One wheel of a heavy cart, with its gear train and motor, hangs on an upright plate that is joined to two 30 mm thick cross plates centred 107 mm either side of the axle. From the axle's centre, the plate must locate the axle (80 mm seat, flange inside with four M16 on 125 mm), an idler pin of 30 mm at 153 mm and a reducer with a 90 mm pilot and four M8 on 120 mm at 234 mm, all on one level line. Its inner face also takes two cable clips on M6 studs, 60 mm either side of the axle and 113 mm above it. The gears run 4 mm off its outer face, the largest 222 mm across, and need a grease-tight cover; the floor is 150 mm below the axle, the wheel brings up to 5.1 kN m of bending, and we use 240 a year.

Gear centres and axle must agree, so all three seats are bored in one set-up in one plate. It is S355, plasma-cut oversize and faced on both sides to 25 mm, which gives the gears and cover a flat reference.

The outline follows the gears. It is 250 mm high around the large one, which leaves 14 mm outside the teeth for the cover's rim, and tapers to 110 mm at the far end, beyond the reducer. That puts the lower edge 25 mm above the floor, which is the price of so large a gear.

With only 4 mm between plate and gears, no screw head may stand out. The M16 and M8 heads are sunk, and 8 mm of plate remains under the M16 ones.

The wheel's bending pulls on the axle screws with about 5.1 kN m / (2 x 88 mm) = 29 kN each, which an M16 carries easily. Dowels fix the plate to the cross plates, so that it returns to the same place after a repair.

The part in build123d (millimetres):

```python
"""Carrier side. The origin is the axle's centre on the inner face; y points down to the floor, and z outward to the gears."""

import math
from build123d import *

SIDE_CLIPS = [(s * 60, -113) for s in (1, -1)]  # on the inner face of a carrier side
MODULE = 3
PORT_PITCH = 1.5
CARRIER_T = 25
CHEEK_X = 92
CHEEK_T = 30
CHEEK_SCREW_Z, CHEEK_DOWEL_Z = (-52, 32), (-24, 4)  # from the axle
GEAR_SIDE, SIDE_R = [(-135, -125), (110, -125), (310, -55), (310, 55), (110, 125), (-135, 125)], 30
AXLE_D = 80
WHEEL_TEETH = 72
IDLER_TEETH = 30
PINION_TEETH = 24
IDLER_X = MODULE * (WHEEL_TEETH + IDLER_TEETH) / 2
MOTOR_X = IDLER_X + MODULE * (IDLER_TEETH + PINION_TEETH) / 2
IDLER_SHANK = 30
COVER_SCREWS = [(x, s * y) for x, y in ((-102, 97), (102, 97), (205, 72)) for s in (-1, 1)] + [(294, 0)]
COVER_DOWEL = (140, -85)
REDUCER_PILOT = 90


def circle(d, count, start=0):
    """Points on a bolt circle."""
    return [polar(d / 2, start + 360 * k / count) for k in range(count)]


def polar(r, angle):
    return r * math.cos(math.radians(angle)), r * math.sin(math.radians(angle))


def shifted(points, by):
    return [(x + by[0], y + by[1]) for x, y in points]


AXLE_SCREWS = circle(125, 4, 45)
REDUCER_SCREWS = circle(120, 4, 45)
CHEEK_SCREWS, CHEEK_DOWELS = ([(s * (CHEEK_X + CHEEK_T / 2), -z) for s in (1, -1) for z in heights] for heights in (CHEEK_SCREW_Z, CHEEK_DOWEL_Z))
PITCH = {3: 0.5, 4: 0.7, 5: 0.8, 6: 1, 8: 1.25, 10: 1.5, 12: 1.75, 16: 2, 18: PORT_PITCH, 22: 1.5, 30: 1.5, 36: 4}
CLEAR = {3: 3.4, 4: 4.5, 5: 5.5, 6: 6.6, 8: 9, 10: 11, 12: 13.5, 16: 17.5}
COUNTERBORE = {6: (11, 7), 8: (15, 9), 10: (18, 11), 12: (20, 13), 16: (26, 17)}
TAP_DEPTH = {"drum": 12, "key": 14, "wheel": 20, "cheek": 36, "horn": 7, "switch": 10, "clip": 10, "nipple": 8}
LEAD_IN = 1
DOWEL, SMALL_DOWEL, TIGHT, EASY = 10, 8, -0.02, 0.03  # a dowel sits tight in one piece and slips into the other
BASE = (Align.CENTER, Align.CENTER, Align.MIN)
HANG = (Align.CENTER, Align.CENTER, Align.MAX)
CUT = Mode.SUBTRACT


def post(points, d, z0, z1, mode=Mode.ADD, on=Location()):
    with Locations(*[on * Pos(x, y, z0) for x, y in points]):
        Cylinder(d / 2, z1 - z0, align=BASE, mode=mode)


def holes(points, d, z0, z1, on=Location()):
    post(points, d, z0, z1, CUT, on)


def drill_point(d):
    return d / 2 / math.tan(math.radians(59))


def blind(face, points, d, depth):
    """Drilled holes that end in the drill's point, in the face whose z points out of the piece."""
    holes(points, d, -depth, 0, face)
    with Locations(*[face * Pos(x, y, -depth) * Rot(180, 0, 0) for x, y in points]):
        Cone(d / 2, 0, drill_point(d), align=BASE, mode=CUT)


def core(m):
    return round(m - PITCH[m] + 0.01, 1)


def tapped(face, points, m, depth):
    blind(face, points, core(m), depth + 3 * PITCH[m])
    holes(points, m, -depth, 0, face)


def seat_bore(face, at, d, depth, edge=LEAD_IN):
    """A bored seat with its lead-in."""
    holes([at], d, -depth, 0, face)
    with Locations(face * Pos(*at)):
        Cone(d / 2, d / 2 + edge, edge, align=HANG, mode=CUT)


def counterbored(face, points, m, through):
    holes(points, CLEAR[m], -through, 0, face)
    holes(points, COUNTERBORE[m][0], -COUNTERBORE[m][1], 0, face)


def top(z):
    return Pos(0, 0, z)


def under(z):
    """A face that looks down; a pattern on it is mirrored in y."""
    return Pos(0, 0, z) * Rot(180, 0, 0)


def flipped(points):
    return [(x, -y) for x, y in points]


def gear_side_outline():
    with BuildSketch() as s:
        Polygon(*GEAR_SIDE, align=None)
        fillet(s.vertices(), SIDE_R)
    return s.sketch


GEAR_SEATS = {"axle seat": ((0, 0), AXLE_D), "idler seat": ((IDLER_X, 0), IDLER_SHANK), "reducer seat": ((MOTOR_X, 0), REDUCER_PILOT)}

with BuildPart() as p:
    extrude(gear_side_outline(), amount=CARRIER_T)
    for centre, d in GEAR_SEATS.values():
        seat_bore(top(CARRIER_T), centre, d, CARRIER_T)
    holes([COVER_DOWEL], SMALL_DOWEL + TIGHT, 0, CARRIER_T)
    holes(CHEEK_DOWELS, DOWEL + EASY, 0, CARRIER_T)
    holes(COVER_SCREWS, 8, 0, CARRIER_T)
    counterbored(top(CARRIER_T), AXLE_SCREWS + CHEEK_SCREWS, 16, CARRIER_T)
    counterbored(top(CARRIER_T), shifted(REDUCER_SCREWS, (MOTOR_X, 0)), 8, CARRIER_T)
    tapped(under(0), flipped(SIDE_CLIPS), 6, TAP_DEPTH["clip"])

result = p.part
```
